Please design the foremost cross frame of an aircraft body; one per aircraft, 40 a year. It holds the skin in shape and steadies the front ends of two lengthwise beams that carry the landing gear.

Datum: the frame's station, with z from the ground and y from the middle. The body there is an oval about 760 mm wide, from z 503 to z 1,263, with a 1.3 mm skin. Going aft, it widens by about 0.6 mm a side for each millimetre. The beams are 12 mm thick and stand at y 140 to 152 on both sides, from z 610 to 720. They pass through. Two removable panels are screwed on 20 mm aft of the station, at y = ±120 on top and ±200 below, each into an M4 press nut with a 6.4 mm shank.

A hard landing puts up to 5 kN, up or down, on each beam's seat.

The skin slopes steeply here, so a flat plate would touch it only along one edge. The frame has a flange instead, 35 mm deep and 2 mm thick, that follows the slope and gives a proper glue face and a seat for the panel nuts. It is bakelite, cured between matched moulds.

The flange points aft, where the body widens. The slope then works as draft, and the frame leaves its mould without a split.

The web is 3.5 mm. The beams pass through slots with 0.1 mm of glue on each face. About 60 mm of web remains above each slot and 85 mm below, so 5 kN gives 5,000 / (3.5 × 145) = 10 MPa in shear, which bakelite bears. Bending may reach about 170 MPa (estimate), well above the 50 or so that plain bakelite takes, so a reinforced grade must be proven first. A window of 460 × 350 mm with 40 mm corners opens the middle. Four 6.4 mm holes in the flange take the nuts.

CAD program (CadQuery, mm):

```python
"""Nose frame. x runs aft, and the frame's station is at x = 2380; y is from the middle and z from the ground."""

import math
import cadquery as cq

POD_SKIN = 1.3
BOND = 0.1
DRAFT = 0.6
NACELLE_R = 132
POD_END, POD_PUSHER_Z = 7700, 1412
POD = [
    (2125, 14, 840, 854, 868, 2, 2), (2135, 75, 775, 862, 935, 2, 2), (2175, 165, 685, 890, 1010, 2.1, 2.1), (2300, 325, 550, 940, 1185, 2.3, 2.2), (2600, 482, 420, 1014, 1430, 2.7, 2.5),
    (3100, 590, 338, 1100, 1707, 2.7, 2.5), (3700, 672, 326, 1147, 1920, 2.7, 2.5), (4400, 715, 352, 1170, 2016, 2.7, 2.5), (5100, 703, 421, 1195, 1990, 2.7, 2.5),
    (5800, 616, 585, 1246, 1910, 2.7, 2.5), (6500, 456, 823, 1314, 1815, 2.4, 2.3), (7100, 296, 1052, 1370, 1695, 2.1, 2.1),
    (POD_END, NACELLE_R, POD_PUSHER_Z - NACELLE_R, POD_PUSHER_Z, POD_PUSHER_Z + NACELLE_R, 2, 2),
]


def row_after(rows, at):
    return min(max(sum(r[0] <= at for r in rows), 1), len(rows) - 1)


def along(rows, at):
    """The row at a place between two rows, on curves that pass through all rows and never overshoot them."""
    k = row_after(rows, at) - 1
    a, b = rows[k], rows[k + 1]
    h = b[0] - a[0]
    t = (at - a[0]) / h

    def slope(j, i):
        near = rows[max(j - 1, 0):j + 2]
        rates = [((q[i] - p[i]) / (q[0] - p[0]), q[0] - p[0]) for p, q in zip(near, near[1:])]
        (p, hp), (q, hq) = rates[0], rates[-1]
        return 3 * (hp + hq) / ((2 * hq + hp) / p + (hq + 2 * hp) / q) if p * q > 0 else 0

    return (at, *((1 + 2 * t) * (1 - t) ** 2 * a[i] + t * (1 - t) ** 2 * h * slope(k, i) + t * t * (3 - 2 * t) * b[i] + t * t * (t - 1) * h * slope(k + 1, i) for i in range(1, len(a))))


def thirds(rule, start, end):
    return [rule(start + (end - start) * k / 3) for k in range(4)]


def on_span(span, t):
    """The point at t on the Bezier curve with these control points."""
    while len(span) > 1:
        span = [tuple(p + (q - p) * t for p, q in zip(a, b)) for a, b in zip(span, span[1:])]
    return span[0]


def through(points):
    """Control points of the cubic through four evenly spaced points."""
    weights = ((6, 0, 0, 0), (-5, 18, -9, 2), (2, -9, 18, -5), (0, 0, 0, 6))
    return [tuple(sum(w * v for w, v in zip(row, values)) / 6 for values in zip(*points)) for row in weights]


def crossing(rule, low, high):
    """Where a rising or falling rule passes zero."""
    above = rule(low) > 0
    for _ in range(45):
        middle = (low + high) / 2
        low, high = (middle, high) if (rule(middle) > 0) == above else (low, middle)
    return middle


def quadrant(half, mid, end, fullness):
    """From the keel or crown to the widest line; a fullness of 2 gives an ellipse."""
    handle = (2 ** (-1 / fullness) - 0.5) * 8 / 3
    return [(0, end), (handle * half, end), (half, mid + handle * (end - mid)), (half, mid)]


def ring(rows, x, wall=0):
    """A hull's section at x, moved in by a wall; x across and y up."""
    now, ahead = along(rows, x), along(rows, x + 0.1)
    inward = [wall * math.hypot(1, (b - a) / 0.1) for a, b in zip(now, ahead)]
    lower = quadrant(now[1] - inward[1], now[3], now[2] + inward[2], now[5])
    upper = quadrant(now[1] - inward[1], now[3], now[4] - inward[4], now[6])[::-1]
    return [lower, upper, *([(-y, z) for y, z in span[::-1]] for span in (upper, lower))]


def hull_net(rows, start, end, wall):
    """Control points of a hull's patches between two rows."""
    return [[through(track) for track in zip(*spans)] for spans in zip(*thirds(lambda at: ring(rows, at, wall), start, end))]


def hull_section(rows, x, wall=0):
    """The section of a hull at any x."""
    k = row_after(rows, x)
    start, end = rows[k - 1][0], rows[k][0]
    return [[on_span(track, (x - start) / (end - start)) for track in patch] for patch in hull_net(rows, start, end, wall)]


def hull_z(rows, x, y, side, wall=0):
    """Height of a hull's top (1) or bottom (-1)."""
    span = hull_section(rows, x, wall)[side > 0]
    return on_span(span, crossing(lambda t: on_span(span, t)[0] - abs(y), 0, 1))[1]


def on_hull(rows, x, y, side):
    """A plane that touches a hull's top or bottom, its z pointing outward."""
    point = lambda x, y: cq.Vector(x, y, hull_z(rows, x, y, side))
    aft, right = point(x + 0.5, y) - point(x - 0.5, y), point(x, y + 0.5) - point(x, y - 0.5)
    return cq.Plane(origin=point(x, y), xDir=aft, normal=aft.cross(right) * side)


def outline(x, wall):
    spans = hull_section(POD, x, wall)
    return cq.Wire.assembleEdges([cq.Edge.makeBezier([cq.Vector(x, y, z) for y, z in span]) for span in spans])


def hull_body(start, end, wall):
    """The inside of the pod between two stations, moved in by a wall."""
    return cq.Workplane(obj=cq.Solid.makeLoft(thirds(lambda x: outline(x, wall), start, end)))


PRESS_NUT = (6.4, 1.5, 8.7, 2)  # M4 broaching nut for laminates: knurled shank and its length, body and its height
FLANGE_WALL = 2
POD_WEB, POD_FLANGE = 3.5, 35
KEEL_BEAM = (12, 110)
KEEL_BEAM_Y = 140
FLOOR_Z = 720
NOSE_X = 2380
NOSE_WINDOW = (230, 780, 1130)
PANEL_SCREWS = {1: (-120, 120), -1: (-200, 200)}  # y of the nose panel's (1) and the belly's (-1)
PANEL_SCREW_X = 20  # from a frame's outer face


def opening(y, z, wide, high, corner=0):
    """A cutter through the web, with draft that widens it towards the web's outer face."""
    depth = POD_WEB + 2
    grow = depth * math.tan(math.radians(DRAFT))
    outside = cq.Sketch().rect(wide + 2 * grow, high + 2 * grow)
    inside = cq.Sketch().rect(wide, high)
    if corner:
        outside = outside.vertices().fillet(corner + grow).reset()
        inside = inside.vertices().fillet(corner).reset()
    return (
        cq.Workplane("YZ", origin=(NOSE_X - 1, y, z))
        .placeSketch(outside, inside.moved(cq.Location(cq.Vector(0, 0, depth))))
        .loft()
    )


# The web's outer face is at NOSE_X, and the flange runs aft from it
frame = hull_body(NOSE_X, NOSE_X + POD_FLANGE, POD_SKIN + BOND).cut(
    hull_body(NOSE_X + POD_WEB, NOSE_X + POD_FLANGE + 2, POD_SKIN + BOND + FLANGE_WALL)
)

half, z0, z1 = NOSE_WINDOW
frame = frame.cut(opening(0, (z0 + z1) / 2, 2 * half, z1 - z0, 40))

wide, high = KEEL_BEAM
for hand in (1, -1):
    frame = frame.cut(opening(hand * (KEEL_BEAM_Y + wide / 2), FLOOR_Z - high / 2, wide + 2 * BOND, high + 2 * BOND))

for side, spots in PANEL_SCREWS.items():
    for y in spots:
        seat = on_hull(POD, NOSE_X + PANEL_SCREW_X, y, side)
        frame = frame.cut(cq.Workplane(seat).circle(PRESS_NUT[0] / 2).extrude(-(POD_SKIN + FLANGE_WALL + 1)))

result = frame
```
